Each manifold station needs a body that leads liquid from the header to a 3/4 in flare port (1-20 UNEF, 16 mm bore) straight in front, and lets a 9.65 mm purge passage join from above. The header's front face has a 16 mm outlet in a pocket 32 mm square, R4 corners, 3.8 mm deep, with an O-ring.

Two 1.5 mm fork plates with 25.6 mm slots hold the body there, the inner open upward and the outer downward. Their M4 screws, with 7 mm heads, sit 46 mm apart and are driven from the front. On top stands a purge valve block, 38 mm square, whose 1/2 in flare axis is 12.5 mm above its underside; the flare nuts need 34 mm between axes. Four M4 tie screws on a 28 mm square clamp the stack with 840 N against a 3 mm bottom plate with a 28.6 mm hole. Acids and solvents reach 90 °C and 4.1 bar. Make 400 a year, without moulds.

PTFE withstands the liquids, and without moulds the block is milled square and its ports are turned. It is 38 mm wide, which leaves 0.5 mm beside the fork screw heads for a straight key.

The 16 mm bore runs straight through, and a 9.65 mm drilling drops into it from the top. At 45.5 mm high, with the outlet axis 20 mm up, the flare axes are 38 mm apart. Tie holes of 4.5 mm pass 3.75 mm from the main bore. A groove in the top face takes the O-ring for the purge joint.

At the back is a 4 mm flange, 31.8 mm square so that the pocket resists the nut's torque. It stands 0.2 mm proud and is sprung by the plates. The 25 mm square waist behind it is 3.3 mm long for two plates, and a lug fills the inner fork's open end, so the flange is held on all four sides. A 28 mm boss underneath centres the bottom plate.

CAD program (build123d, mm):

```python
"""Port block."""

from types import SimpleNamespace as Sizes
from build123d import *

LARGE = Sizes(thread=25.4, pitch=25.4 / 20, nose=20.5, bore=16)  # 3/4 in flare for PFA tube, 1-20 UNEF
SMALL = Sizes(thread=19.05, pitch=25.4 / 20, nose=14.5, bore=9.65)  # 1/2 in flare, 3/4-20 UNEF
FLARE_L = 35
NOSE_L = 15.5
NOSE_CHAMFER = 1.8
SCREW_HOLE = 4.5
PLAY = 0.2
EDGE = 0.5
OUTLET_Z = 20
FLANGE_D, FLANGE_T = 32, 4  # of fittings and blocks
NIP = 0.2  # each flange stands proud, so that its screws spring the plates onto it
POCKET = FLANGE_T - NIP
FLANGE_R = 4  # the corners of a flange take the torque of the flare nut
FACE_RING, BLOCK_RING, FACE_CORD = 22, 14, 2  # wetted O-rings
FACE_GROOVE_W, FACE_GROOVE_H = 2.7, 1.5
FORK_T = 1.5
WAIST = 25
SHEET_PLAY = 0.3  # along the waist
BLOCK = 38
PORT_BLOCK_H = 45.5
BLOCK_NECK = 8
TIES = 28
PAD_D, PAD_H = 28, 6  # a blind boss that centres the bottom plate
UP = (Align.CENTER, Align.CENTER, Align.MIN)
DOWN = (Align.CENTER, Align.CENTER, Align.MAX)


def turned(profile):
    """A solid of revolution about z from (diameter, z) corners; a point marked "arc" is the middle of one."""
    points = [(p[0] / 2, *p[1:]) for p in profile]
    with BuildPart() as solid:
        with BuildSketch(Plane.XZ):
            with BuildLine():
                for a, b, c in zip(points[-1:] + points, points, points[1:] + points):
                    if "arc" in b:
                        ThreePointArc(a, b[:2], c)
                    elif "arc" not in c:
                        Line(b, c)
            make_face()
        revolve(axis=Axis.Z)
    return solid.part


def face_groove(ring=FACE_RING):
    outer = ring + 2 * FACE_CORD
    inner = outer - 2 * FACE_GROOVE_W
    return turned([(inner, 0), (outer, 0), (outer, -FACE_GROOVE_H), (inner, -FACE_GROOVE_H)])


def flange_face(size, lower=FLANGE_R):
    """Outline of a flange, or of the opening that keys it."""
    with BuildSketch() as face:
        Rectangle(size, size)
        for side, radius in ((0, lower), (-1, FLANGE_R)):
            fillet(face.vertices().group_by(Axis.Y)[side], radius + (size - FLANGE_D) / 2)
    return face.sketch


def flare(size, root, length=FLARE_L):
    """Outline of a flare port from root to tip: the nut's thread, then the nose that enters the tube."""
    tip, lead = root + length, 0.7 * size.pitch
    return [(size.thread, root), (size.thread, tip - NOSE_L - lead), (size.thread - 2 * lead, tip - NOSE_L),
            (size.nose, tip - NOSE_L), (size.nose, tip - NOSE_CHAMFER), (size.nose - 2 * NOSE_CHAMFER, tip)]


def stub(outline):
    return turned([(0, outline[0][1]), *outline, (0, outline[-1][1])])


def block_neck():
    """Square flange and waist; a lug fills the inner fork's opening, so that the flange is held on all four sides."""
    with BuildPart() as end:
        extrude(flange_face(FLANGE_D - PLAY), BLOCK_NECK + POCKET)
        with Locations((0, 0, BLOCK_NECK - NIP)):
            Box(BLOCK, BLOCK, 2 * FORK_T + SHEET_PLAY, align=DOWN, mode=Mode.SUBTRACT)
            Box(WAIST, WAIST, BLOCK_NECK, align=DOWN)
            Box(WAIST, (FLANGE_D - PLAY) / 2, FORK_T, align=(Align.CENTER, Align.MIN, Align.MAX))
    return end.part


with BuildPart() as block:
    Box(BLOCK, BLOCK, PORT_BLOCK_H, align=UP)
    Cylinder(PAD_D / 2, PAD_H, align=DOWN)
    chamfer(block.edges().sort_by(Axis.Z)[0], EDGE)
    with Locations(Location((0, 0, OUTLET_Z), (90, 0, 0))):
        add(stub(flare(LARGE, BLOCK / 2)))
        add(Pos(0, 0, BLOCK / 2) * block_neck(), rotation=(0, 180, 0))
        Hole(LARGE.bore / 2)
    with Locations((0, 0, PORT_BLOCK_H)):
        Cylinder(SMALL.bore / 2, PORT_BLOCK_H - OUTLET_Z, align=DOWN, mode=Mode.SUBTRACT)
        add(face_groove(BLOCK_RING), mode=Mode.SUBTRACT)
    with GridLocations(TIES, TIES, 2, 2):
        Hole(SCREW_HOLE / 2)

result = block.part
```
